A vertical water pipe has to stand on a machined steel plate under a firefighting robot's roof, and come off again for service. This is the piece at its foot.

- Datum: plate's top face, z = 0, on the pipe's axis.
- Plate: water hole 53 across; four M6 threads at 41 mm radius, at 30, 150, 210 and 330°.
- Pipe: stainless, 60.3 outside, 3 wall, welded on above.
- Seal: one O-ring 60 × 3 against the flat plate.
- Neighbour: a gear housing's wall, 50 mm from the axis.
- Pressure: 16 bar. The pipe is often wet and drained.
- 40 a year.

At 16 bar the water lifts the joint with 1.6 × π/4 × 66² = 5.5 kN, or 1.4 kN for each of the four M6 screws, which they carry easily.

The plate is flat, so the O-ring's recess goes into this piece: 66 across, which supports the ring from outside against the pressure, and 2.3 deep, which squeezes the 3 mm cord by 23%. It opens into the bore, so there is no inner wall to cut or to trap dirt.

The flange is turned from 304, like the pipe, so the two weld and don't rust. The bore is 54, close to the pipe's 54.3. At 96 across it clears the gear housing by 2 mm and still leaves 3.7 mm outside the 6.6 mm screw holes. The 12 mm thickness keeps the sealing face stiff while the pipe is welded to its back.

The model, in build123d:

```python
"""Stand flange."""

import math
from build123d import *

Z = Vector(0, 0, 1)
STAND_FLANGE = (96, 12)
CLEARANCE = {4: 4.5, 5: 5.5, 6: 6.6, 8: 9, 10: 11, 12: 13.5}


def polar(r, degrees):
    return r * math.cos(math.radians(degrees)), r * math.sin(math.radians(degrees))


def rounded(face, corners):
    for at, r in corners:
        face = face.fillet_2d(r, [face.vertices().sort_by_distance(at)[0]])
    return face


def outline(points, plane=Plane.XY):
    """A face through (u, v) or (u, v, corner radius)."""
    face = rounded(Face(Wire.make_polygon([p[:2] for p in points])), [(p[:2], p[2]) for p in points if len(p) > 2])
    return plane * (face if face.normal_at().Z > 0 else -face)


def rod(a, b, d):
    a, b = Vector(a), Vector(b)
    return Solid.make_cylinder(d / 2, (b - a).length, Plane(a, z_dir=b - a))


def turn(section):
    """Revolves a section of (radius, z) about Z."""
    revolve(outline(section, Plane.XZ), Axis.Z)


def cut(*solids):
    add(list(solids), mode=Mode.SUBTRACT)


def holes(points, way, d, depth=20):
    """Holes through a wall, reaching depth to each side of their points."""
    cut(*(rod(Vector(p) - way * depth, Vector(p) + way * depth, d) for p in points))


STAND_HOLES = [polar(41, a) for a in (30, 150, 210, 330)]
FACE_SEAL = (66, 2.3)  # the recess for an O-ring 60 x 3
STAND_SECTION = [(FACE_SEAL[0] / 2, 0), (STAND_FLANGE[0] / 2 - 0.5, 0), (STAND_FLANGE[0] / 2, 0.5), (STAND_FLANGE[0] / 2, STAND_FLANGE[1] - 0.5), (STAND_FLANGE[0] / 2 - 0.5, STAND_FLANGE[1]), (27, STAND_FLANGE[1]), (27, FACE_SEAL[1]), (FACE_SEAL[0] / 2, FACE_SEAL[1])]

with BuildPart() as flange:
    turn(STAND_SECTION)
    holes(STAND_HOLES, Z, CLEARANCE[6])

result = flange.part
```
